Design the enclosure for the back of a mains socket in the top rear corner of a charging cart. Three sides exist already: the bulkhead, the left side wall and the top panel. The datum lies on the bulkhead, 60.5 mm from the side wall and 101 mm below the top panel. From there, measure out from the bulkhead and up. The top panel has a 1 mm flange that hangs against the side wall, down to 82 up. The bulkhead has 1 mm flanges that reach 14 out, one under the top panel and one against the side wall, which ends 80 up. The socket faces away from the side wall, in a removable plate of 102 x 66 mm; plate and socket lie against the plane through the datum. The socket's centre is 85 mm out and 37 up. The plate's two M4 screws are 32 and 118 out, also 37 up, and an earth stud is 52 out and 47 up. A sheathed lead comes up from below through a duct in the corner between bulkhead and side wall, 31.5 x 29 mm inside. A door lintel limits the box to 145 mm out. No finger may get in. The run is 2,000 a year.

Since the cart closes three sides, the box needs only a floor, a front and the wall that carries the socket. All three come from one 1 mm DC01 blank with two bends, laser cut because the shape is simple and the number small. It is welded to the bulkhead and side wall, then powder coated.

It stands 130 mm out, which leaves 12 mm of wall beyond the outer screw. The wall's window is 70 x 52 mm, centred 75 out, so the socket's body and the earth lug both pass through while the plate still covers it by 16 mm at the ends and 7 above and below. Two 5.4 mm holes take self-clinching M4 nuts, as 1 mm sheet is too thin to tap.

The floor's corner by the bulkhead is cut away to match the duct, so the lead enters without crossing an edge inside it. The walls end 1.5 mm below the top panel, far too little for a finger.

CAD program (OpenSCAD, mm):

```openscad
// Rack socket box. Its window lies behind the screwed faceplate.

$fn = 96;

WIDTH = 575;
HEIGHT = 1300;
SHEET = 1;
PLATE = 3;
SETBACK = 2.5; // a flange ends this far short of a corner, as bend relief
INSIDE = WIDTH / 2 - SHEET;
BULKHEAD_Y = 180;
NUT_HOLE = 5.4;
DUCT_X = 254;
DUCT_Y = 150;
DUCT_Z = [350, 1198];
BOX_X = -226;
RACK_BOX_Y = 50;
RACK_SOCKET = [95, 1235];
FACEPLATE_X = 10;
FACEPLATE_SCREWS = [for (x = [-43, 43]) [FACEPLATE_X + x, 0]];

reach = INSIDE + BOX_X;
depth = BULKHEAD_Y - RACK_BOX_Y;
height = HEIGHT - DUCT_Z[1] - 2 * SETBACK;
socket = [RACK_SOCKET[0] - BULKHEAD_Y, RACK_SOCKET[1] - DUCT_Z[1]];

// Sheet folded at right angles, its outer corner at the origin and its flanges along -x and +y.
module folded(length, across, up, t = SHEET) {
    step = 360 / $fn;
    bend = [-2 * t, 2 * t];
    linear_extrude(height = length)
        polygon(concat(
            [[-across, 0]],
            [for (a = [-90 : step : 0]) bend + 2 * t * [cos(a), sin(a)]],
            [[0, up], [-t, up]],
            [for (a = [0 : -step : -90]) bend + t * [cos(a), sin(a)]],
            [[-across, t]]
        ));
}

// Cutter for a hole or window, drawn as the child, at each point of the XY plane.
module pierce(points, depth = PLATE) {
    linear_extrude(height = 2 * depth, center = true)
        for (p = points)
            translate(p) children();
}

// Opens a corner box, with its origin on the bulkhead at BOX_X, into the wire duct.
module duct_mouth() {
    size = 2 * [INSIDE - DUCT_X - SHEET, BULKHEAD_Y - DUCT_Y - SHEET];
    pierce([[-INSIDE - BOX_X, 0]]) square(size, center = true);
}

difference() {
    union() {
        translate([0, -depth, SETBACK])
            folded(height, reach - SHEET, depth);
        rotate([90, 0, 0])
            folded(depth - SETBACK, reach, height);
    }
    duct_mouth();
    rotate([90, 0, 90]) {
        pierce([socket + [FACEPLATE_X, 0]]) square([70, 52], center = true);
        pierce([for (p = FACEPLATE_SCREWS) socket + p]) circle(d = NUT_HOLE);
    }
}
```
